This piece carries a servo motor on its gearbox and holds the front bearing. Measure from the flange face, rearward, and from the shaft's axis (x across, y up).

- Gearbox: flange 192 square, 240 over corners; pilot 180 j6, 4 high; four 14 mm holes on a 215 circle, at 45°.
- Bearing 40 × 80 × 18 from 14.5 to 32.5. It floats against a wave washer (300 N) and an 80 × 2.5 circlip whose front is at 10. A 1.5 mm O-ring seals its outer ring.
- Stator face at 37: 192 square with 30 mm corner steps, and a recess 184.06 across, 2 deep.
- Four M8 screws enter 17.5 at (56, 86) and its quarter turns; two 8 mm pins enter 10 at ±(86, 56).
- Keep clear: winding from 15 on, radius 61 to 82; rotor from 34 on outside radius 44, from 26 on outside 54.
- Loads: 2.8 kN on the bearing, 80 Nm about the axis.
- IP64; 6,000 a year.

At 6,000 a year a die-cast A380 shield pays for its die and leaves only fits, faces, holes and threads to machine. Walls are 4 mm and the web 4.5 mm, dished to follow the room in front of the winding.

The bearing hub is 90 mm outside, which leaves 5 mm round the ring, and ends at 33 mm: it covers the whole bearing and stops short of the rotor. The O-ring's groove takes 2 mm of the ring's 18 mm seat, so bearing pressure is 2,800 / (80 × 16) = 2.2 N/mm², which is still low. Eight 3.5 mm ribs tie the hub to the web. A groove 2 wide and 1.15 deep takes the O-ring, which also keeps the outer ring from creeping when the aluminium is hot.

Four lugs on a 184 h8 diameter centre the stator. They are 1.7 mm high in the 2 mm recess, so the joint faces meet first. The M8 threads run 20 mm deep, since aluminium needs about two diameters of engagement. Pockets beside the bolt seats core out the 12 mm ears.

The model, in build123d:

```python
"""Front shield."""

from math import cos, radians, sin, tan
from build123d import *

FRAME = 192
STEP = 66  # the corners step in to here, for the flange bolts
LOBE_R, STEP_R = 10, 9
LOBE_AT = (FRAME / 2 - LOBE_R, STEP - LOBE_R)
STACK_X = 37
STACK_LENGTH = 80
TIE_AT = LOBE_AT[::-1]
WALL, WEB, BOSS = 4, 4.5, 13  # of the castings
SPIGOT_D, SPIGOT_INSIDE, SPIGOT_WIDTH = 184, 90, 22  # four lugs centre each shield in the stack
STACK_PIN, PIN_BOSS = (8, 100, 0.75), 14  # two spring pins, ISO 13337, earth the sheets and clock the shields
PIN_PROUD = (STACK_PIN[1] - STACK_LENGTH) / 2
PIN_DEPTH, PIN_CORE = PIN_PROUD + 1, STACK_PIN[0] - 0.6
GROOVE_WIDTH = 2
GROOVE_DEPTH = 1.15
STOCK = 0.6  # left on the castings for machining
DRAFT, CORE_DRAFT = 0.8, 2
LEAD_IN = 0.5
FLANGE_CORNERS, FLANGE_CORNER_R, EAR, PARTING = 240, 4, 12, 5.5
PARTING_STEP = 0.25  # the die's parting leaves a line round the flange
EAR_CORE_AT, EAR_CORE, EAR_CORE_ANGLE = (88.3, 68.7), (12, 6), 14  # cored from behind, beside each bolt's seat
BOLT_CIRCLE, BOLT_HOLE = 215, 14
PILOT_D, PILOT_HEIGHT, PILOT_BORE, DISH_DEPTH = 180, 4, 168, 7
HUB_FACE_X, HUB_FACE_D = 2, 100
HUB_D, HUB_END_X, HUB_CHAMFER = 90, 33, 2
RIBS, RIB = 8, 3.5
FRONT_BEARING = (40, 80, 18)  # 6208
CREEP_GROOVE_X = 17.5
CIRCLIP_X = 10
CIRCLIP_GROOVE = (83.5, 2.65)
TIE_THREAD = 20
POWER_Y = -26
POWER_PAD = 44
POWER_WAY = 25
SHEET, END_SHEETS = 0.5, 4
SPIGOT_HEIGHT = END_SHEETS * SHEET - 0.3  # the lugs only centre: they stop short of the recess's floor
PIN_HOLE = STACK_PIN[0]
POWER = dict(foot=40, corner=3, seat=5, shoulder=9.6, collar=15, screw=16, screw_d=4, tapped=6.2, wall=8, head=8.4, neck=34, floor=3, way=POWER_WAY,
             axis=41.2, thread=40, mouth=74, swing=(-90, 180))
PITCH = {3: 0.5, 4: 0.7, 5: 0.8, 6: 1, 8: 1.25, 12: 1.75}
DRILL_POINT = 118


def polar(r, angle):
    return r * cos(radians(angle)), r * sin(radians(angle))


def around(r, count, start=0):
    return [polar(r, start + i * 360 / count) for i in range(count)]


def quartered(x, y):
    """A point and its three turns by a right angle."""
    return [(x, y), (-y, x), (-x, -y), (y, -x)]


def lean(depth, angle):
    return depth * tan(radians(angle))


def outline(*points, plane=Plane.XY):
    """A polygon; a point's third number rounds that corner."""
    corners = [p[:2] for p in points]
    if sum(a[0] * b[1] - b[0] * a[1] for a, b in zip(corners, corners[1:] + corners[:1])) < 0:
        corners.reverse()
    with BuildSketch(plane) as sketch:
        Polygon(*corners, align=None)
        for x, y, radius in (p for p in points if len(p) == 3):
            fillet(sketch.vertices().sort_by_distance((x, y))[0], radius)
    return sketch.sketch


def section(*points):
    """Half a section (r, z) to revolve about z."""
    return outline(*points, plane=Plane.XZ)


def band(r0, r1, z0, z1):
    return section((r0, z0), (r1, z0), (r1, z1), (r0, z1))


def fourfold(*points):
    return [(*quartered(*p[:2])[turn], *p[2:]) for turn in range(4) for p in points]


def drafted(sketch, z0, z1, angle, blend=0):
    """A prism from z0 to z1 whose walls lean in by the angle; blend rounds its far end."""
    with BuildPart() as prism:
        extrude(sketch, amount=abs(z1 - z0))
        draft(prism.faces().filter_by(Plane.XY, reverse=True), Plane.XY, angle)
        if blend:
            fillet(prism.edges().group_by(Axis.Z)[-1], blend)
    return Pos(0, 0, z0) * (prism.part if z1 > z0 else prism.part.mirror(Plane.XY))


def cone(d, z0, z1, angle=CORE_DRAFT):
    """A cored hole or a boss, d across at z0."""
    with BuildPart() as pin:
        revolve(section((0, z0), (d / 2, z0), (d / 2 - lean(abs(z1 - z0), angle), z1), (0, z1)), Axis.Z)
    return pin.part


def collar(d, z0, z1):
    """A low round step that is blended into the face at z0."""
    r, under = d / 2, z0 - (1 if z1 > z0 else -1)
    with BuildPart() as step:
        revolve(section((0, under), (r + 1, under), (r + 1, z0), (r, z0, 0.6), (r - lean(abs(z1 - z0), 4), z1), (0, z1)), Axis.Z)
    return step.part


def drill_depth(thread, depth):
    return depth + 1.5 * PITCH[thread] + 0.1


def tapped(thread, depth, drilled=None, point=DRILL_POINT):
    """A blind tapped hole down from z = 0, with the drill's point."""
    r, core, bottom = thread / 2, (thread - PITCH[thread]) / 2, drilled or drill_depth(thread, depth)
    with BuildPart() as hole:
        revolve(section((0, 0), (r, 0), (r, -depth), (core, -depth), (core, -bottom), (0, -bottom - lean(core, 90 - point / 2))), Axis.Z)
    return hole.part


def drilled(d, depth):
    """A blind hole down from z = 0, with a lead-in and the drill's point."""
    r = d / 2
    with BuildPart() as hole:
        revolve(section((0, 0), (r + LEAD_IN, 0), (r, -LEAD_IN), (r, -depth), (0, -depth - lean(r, 90 - DRILL_POINT / 2))), Axis.Z)
    return hole.part


def flange_outline(inset=0):
    with BuildSketch() as flange:
        Rectangle(FRAME - 2 * inset, FRAME - 2 * inset)
        Circle(FLANGE_CORNERS / 2 - inset, mode=Mode.INTERSECT)
        fillet(flange.vertices(), FLANGE_CORNER_R - inset)
    return flange.sketch


def body_outline(inset=0):
    half, step = FRAME / 2 - inset, STEP - inset
    return outline(*fourfold((half, step, LOBE_R - inset), (step, step, STEP_R + inset), (step, half, LOBE_R - inset)))


def shield_room(connector=False):
    """A shield's inside at its mouth: an even wall, with the spigot's lugs and the bosses of tie screws and pins."""
    wall, step, lug = FRAME / 2 - WALL, STEP - WALL, SPIGOT_WIDTH / 2
    x, y = (v - BOSS / 2 for v in TIE_AT)
    points = fourfold((wall, step, LOBE_R - WALL), (step, step, STEP_R + WALL), (step, y, 2.5), (x, y, BOSS / 2 - 0.5), (x, wall, 2.5),
                      (lug + 3, wall, 3), (lug, SPIGOT_INSIDE, 3), (-lug, SPIGOT_INSIDE, 3), (-lug - 3, wall, 3))
    if connector:  # for the motor's rear shield, never this one: the top lug thickens and runs on under a connector's seat
        end, under = POWER_Y - POWER_PAD / 2, FRAME / 2 - POWER["wall"]
        points[7:9] = (end + POWER_PAD + 3, SPIGOT_INSIDE, 3), (end + POWER_PAD, under, 3), (end + 1, under, 3), (end - 3, wall, 3)
    x, y = (v - PIN_BOSS / 2 for v in LOBE_AT)
    for way in (1, -1):
        lobe = points.index((way * wall, way * step, LOBE_R - WALL))
        points[lobe:lobe + 1] = (way * wall, way * y, 2.5), (way * x, way * y, PIN_BOSS / 2 - 0.5), (way * x, way * step, 2.5)
    return outline(*points)


TIES, EYES = quartered(*TIE_AT), quartered(*LOBE_AT)[::2]
PINS = EYES
FLANGE_BOLTS = around(BOLT_CIRCLE / 2, 4, 45)
SEAT_R = FRONT_BEARING[1] / 2
CORE_MEET = 17  # where the two cores of the front bearing's bore meet


def front_casting():
    """The front shield as it leaves the die, z from the flange face."""
    top, face, dish, hub = STACK_X + SPIGOT_HEIGHT + STOCK, HUB_FACE_X - STOCK, PILOT_BORE / 2, HUB_D / 2
    with BuildSketch() as ear_core:
        SlotOverall(*EAR_CORE)
    with BuildPart() as room:  # for the end winding, round the bearing hub
        add(drafted(shield_room(), top, WALL - STOCK, 1.2, 1))
        revolve(section((0, 0), (dish + 4, 0), (dish + 1.5, DISH_DEPTH + WEB, 7), (hub + 0.8, HUB_FACE_X + 1 + WALL, 1.5), (hub, HUB_END_X - HUB_CHAMFER),
                        (hub - HUB_CHAMFER, HUB_END_X), (0, HUB_END_X)), Axis.Z, mode=Mode.SUBTRACT)
        with PolarLocations(0, RIBS, 180 / RIBS):
            add(hub_rib(hub - 2, 66, DISH_DEPTH - 2, 23, DISH_DEPTH + 1), mode=Mode.SUBTRACT)
    with BuildPart() as casting:
        add(drafted(flange_outline(), PARTING, -STOCK, CORE_DRAFT))
        add(drafted(flange_outline(PARTING_STEP), PARTING, EAR, DRAFT))
        add(drafted(body_outline(PARTING_STEP), PARTING, STACK_X + STOCK, DRAFT))
        add(collar(PILOT_D + 3 * STOCK, -STOCK, -PILOT_HEIGHT - STOCK))
        add(cone(SPIGOT_D + 2 * STOCK, STACK_X + STOCK, top, 3))
        # the dished face, rising again to the hub
        revolve(section((0, -PILOT_HEIGHT - STOCK), (dish, -PILOT_HEIGHT - STOCK), (dish - 1.5, DISH_DEPTH, 5), (HUB_FACE_D / 2 + 0.3, HUB_FACE_X + 1),
                        (HUB_FACE_D / 2 - 0.2, face), (0, face)), Axis.Z, mode=Mode.SUBTRACT)
        add(room.part, mode=Mode.SUBTRACT)
        revolve(section((0, face), (SEAT_R - STOCK, face), (SEAT_R - STOCK - 0.45, CORE_MEET), (SEAT_R - STOCK, HUB_END_X), (0, HUB_END_X)), Axis.Z, mode=Mode.SUBTRACT)
        with Locations(*FLANGE_BOLTS):
            add(cone(BOLT_HOLE - 0.6, -STOCK, EAR, 2.5), mode=Mode.SUBTRACT)
        with Locations(*TIES):
            add(cone(6.7, STACK_X + STOCK, WALL - 1.5, 1.1), mode=Mode.SUBTRACT)
        with Locations(*PINS):
            add(cone(PIN_CORE, STACK_X + STOCK, WALL, 1.1), mode=Mode.SUBTRACT)
        with PolarLocations(0, 4), Locations(Pos(*EAR_CORE_AT) * Rot(0, 0, -EAR_CORE_ANGLE), Pos(*EAR_CORE_AT[::-1]) * Rot(0, 0, 90 + EAR_CORE_ANGLE)):
            add(drafted(ear_core.sketch, EAR, WALL, 3, 1), mode=Mode.SUBTRACT)
    return casting.part


def hub_rib(r0, r1, base, high, low):
    """A drafted rib along x that falls from the hub to the web."""
    crest = RIB / 2 - lean(high - base, CORE_DRAFT)
    with BuildPart() as rib:
        extrude(outline((-RIB / 2, base), (RIB / 2, base), (crest, high), (-crest, high), plane=Plane.YZ.offset(r0)), amount=r1 - r0)
        extrude(section((r0, base), (r1, base), (r1, low), (r0 + 12, low + 6, 10), (r0 + 3, high), (r0, high)), amount=RIB, both=True, mode=Mode.INTERSECT)
    return rib.part


def spigot_profile(start):
    """(r, height over the joint face) as turned, from the inside outward."""
    r = SPIGOT_D / 2
    return [(start, SPIGOT_HEIGHT), (r - 0.3, SPIGOT_HEIGHT), (r, SPIGOT_HEIGHT - LEAD_IN), (r, 0), (FLANGE_CORNERS / 2, 0)]


def pilot_profile(start):
    """(r, height over the flange face): pilot 180 j6."""
    r = PILOT_D / 2
    return [(start, PILOT_HEIGHT), (r - 0.8, PILOT_HEIGHT), (r, PILOT_HEIGHT - 0.8), (r, 0), (FLANGE_CORNERS / 2 + 3, 0)]


def turned_off(profile, face, way):
    """The section that the lathe takes off beyond a profile; way is 1 where it looks toward +z."""
    return section(*[(r, face + way * h) for r, h in (*profile, (profile[-1][0], 10), (profile[0][0], 10))])


groove_r, groove_end = CIRCLIP_GROOVE[0] / 2, CIRCLIP_X + CIRCLIP_GROOVE[1]
with BuildPart() as shield:
    add(front_casting())
    revolve(turned_off(pilot_profile(0), 0, -1), Axis.Z, mode=Mode.SUBTRACT)
    revolve(turned_off(spigot_profile(0), STACK_X, 1), Axis.Z, mode=Mode.SUBTRACT)
    # hub face, and the bearing bore 80 H7 with the circlip's groove
    revolve(section((0, 0), (HUB_FACE_D / 2 + 2, 0), (HUB_FACE_D / 2 + 2, HUB_FACE_X), (SEAT_R + LEAD_IN, HUB_FACE_X), (SEAT_R, HUB_FACE_X + LEAD_IN),
                    (SEAT_R, CIRCLIP_X), (groove_r, CIRCLIP_X), (groove_r, groove_end), (SEAT_R, groove_end),
                    (SEAT_R, HUB_END_X - LEAD_IN), (SEAT_R + LEAD_IN, HUB_END_X), (0, HUB_END_X)), Axis.Z, mode=Mode.SUBTRACT)
    revolve(band(0, SEAT_R + GROOVE_DEPTH, CREEP_GROOVE_X, CREEP_GROOVE_X + GROOVE_WIDTH), Axis.Z, mode=Mode.SUBTRACT)
    with Locations(*[(x, y, STACK_X) for x, y in PINS]):
        add(drilled(PIN_HOLE, PIN_DEPTH), mode=Mode.SUBTRACT)
    with Locations(*FLANGE_BOLTS):
        Hole(BOLT_HOLE / 2)
    with Locations(*[(x, y, STACK_X) for x, y in TIES]):
        add(tapped(8, TIE_THREAD), mode=Mode.SUBTRACT)

result = shield.part
```
